- Silver cap on a mascot robot's round head, close to a half ball in shape.
- Datum: the head's axis, on the top face of the ring that carries the dome.
- Carrying ring: flat, 381 mm outside and 5 mm thick, with three M4 threads on a radius of 183 mm, 120° apart.
- Head wall below the ring: 181 mm outside radius.
- The ring's edge should not be seen from the side.
- A visitor may lean on the top with 200 N, and hands will feel along the rim.
- Indoors; one a year.

A half ball needs doubly curved sheet. For one piece, spinning over a timber former is the cheap way to it, in 1.5 mm soft aluminium.

The crown is 140 mm high inside on a base of 340 mm, a ball radius of 173 mm. Even on a single point, 200 N presses it in by only 0.41 × 200 × 173 / (69,000 × 1.5²) = 0.09 mm.

At its foot the sheet turns out into a flat rim, which rests on the carrying ring and has three 4.5 mm holes. Screw heads lie flat there, clear of the curves on both sides. The rim then turns down into a lip 8 mm deep. That hides the ring's 5 mm edge, with a gap of 3.5 mm all round so the dome drops on easily.

Both edges of the lip are broken by 0.4 mm. Satin anodising gives the silver without paint.

CAD program (build123d, mm):

```python
"""Dome."""

import math
from functools import cache
from build123d import *

EDGE_BREAK = 0.4  # chamfer of cut edges that a hand meets
M4_CLEAR = 4.5
DOME_T, DOME_BASE_R, DOME_H, DOME_RIM_R, DOME_LIP, DOME_SCREW_R, DOME_SCREW_ANGLES = 1.5, 170, 140, 194, 8, 183, (60, 180, 300)  # inside


def polar(radius, angle):
    return radius * math.cos(math.radians(angle)), radius * math.sin(math.radians(angle))


DOME_SCREWS = [polar(DOME_SCREW_R, angle) for angle in DOME_SCREW_ANGLES]
ON_FLOOR = (Align.CENTER, Align.CENTER, Align.MIN)
CUT = Mode.SUBTRACT


def rod(d, z0, z1, *spots, mode=Mode.ADD):
    """Cylinders along z from z0 to z1, on the axis or at each (x, y)."""
    with Locations(*[(x, y, z0) for x, y in spots or [(0, 0)]]):
        Cylinder(d / 2, z1 - z0, align=ON_FLOOR, mode=mode)


def circles(part, *corners):
    """The edges of a round piece that lie at corners (radius, z) of its half section."""
    return [edge for edge in part.edges().filter_by(GeomType.CIRCLE) if any(math.dist((edge.radius, edge.arc_center.Z), corner) < 0.01 for corner in corners)]


def dome_line():
    """The inside of the dome as (radius, z), from its crown to the edge of its lip."""
    ball = (DOME_BASE_R**2 + DOME_H**2) / (2 * DOME_H)
    with BuildLine() as line:
        RadiusArc((0, DOME_H), (DOME_BASE_R, 0), ball)
        Polyline((DOME_BASE_R, 0), (DOME_RIM_R, 0), (DOME_RIM_R, -DOME_LIP))
        fillet([corner for corner in line.vertices() if abs(corner.Y) < 1 and corner.X < DOME_RIM_R - 1], 5)
        fillet([corner for corner in line.vertices() if abs(corner.Y) < 1 and corner.X > DOME_RIM_R - 1], 3)
    return line.wire()


def spun_wall(line, thickness):
    """Half section of sheet that lies on the outside of a line."""
    outward = Side.LEFT if line.position_at(0).X < line.position_at(1).X else Side.RIGHT
    return Plane.XZ * Face(line.offset_2d(thickness, side=outward))


@cache
def make_dome():
    with BuildPart() as dome:
        revolve(spun_wall(dome_line(), DOME_T), Axis.Z)
        chamfer(circles(dome, (DOME_RIM_R, -DOME_LIP), (DOME_RIM_R + DOME_T, -DOME_LIP)), EDGE_BREAK)
        rod(M4_CLEAR, -1, DOME_T + 1, *DOME_SCREWS, mode=CUT)
    return dome.part


result = make_dome()
```
